- Sits between the two 608 bearings of a roller axle and passes the axle nut's clamping force from one inner ring to the other.
- The bearings' facing sides are 22 mm apart. Their inner rings have an 8 mm bore and are 12.5 mm across; rubber seals begin outside that.
- The surrounding hole is a hexagon, 19 mm across flats.
- The 7.98 mm axle goes in last, with a 1 mm chamfer on its end, and must find its way through unaided.
- The M8 nut is tightened to 6 N m.
- Salt air. Four needed a year.

Six newton metres on an M8 nut give about 6 / (0.2 x 0.008) = 3,750 N. The end face, 9.2 to 12 mm across inside its chamfer, has 47 mm², so it sees 80 MPa. That would crush a printed plastic sleeve; aluminium 6061-T6 carries it. The piece is round, so it is turned from bar and faced to 22 mm.

The ends are 12 mm across, which keeps them on the inner rings and off the seals. The bore is 8.2 mm.

Before the axle arrives, nothing centres the spacer. Its middle therefore swells to 17 mm, so in the 19 mm hexagon it can drop only 1.15 mm off the axis, into a corner. The axle's chamfered tip, 6 mm across, still enters the chamfered bore at that offset and lifts the spacer into line. The belly starts 2 mm from each end, clear of the bearings.

CAD program (OpenSCAD, mm):

```openscad
// Bearing spacer. Between the inner rings of an axle's two bearings. Its belly keeps it within 1.2 of the axis until the axle is in.

$fn = 96;

BEARING_W = 7;
LEAD_IN = 0.5;
SPACER_D = 12;
SPACER_BORE = 8.2;
SPACER_BELLY = 17;
SPACER_NECK = 2;
BEARING_SPAN = 36;

length = BEARING_SPAN - 2 * BEARING_W;
bore = SPACER_BORE / 2;
neck = SPACER_D / 2;
end = [
    [bore, LEAD_IN],
    [bore + LEAD_IN, 0],
    [neck, 0],
    [neck, SPACER_NECK],
    [SPACER_BELLY / 2 - LEAD_IN, SPACER_NECK],
    [SPACER_BELLY / 2, SPACER_NECK + LEAD_IN]
];

// Revolves a profile of [radius, z] about z.
module turned(profile) {
    rotate_extrude()
        polygon(profile);
}

turned(concat(end, [for (i = [len(end) - 1 : -1 : 0]) [end[i][0], length - end[i][1]]]));
```
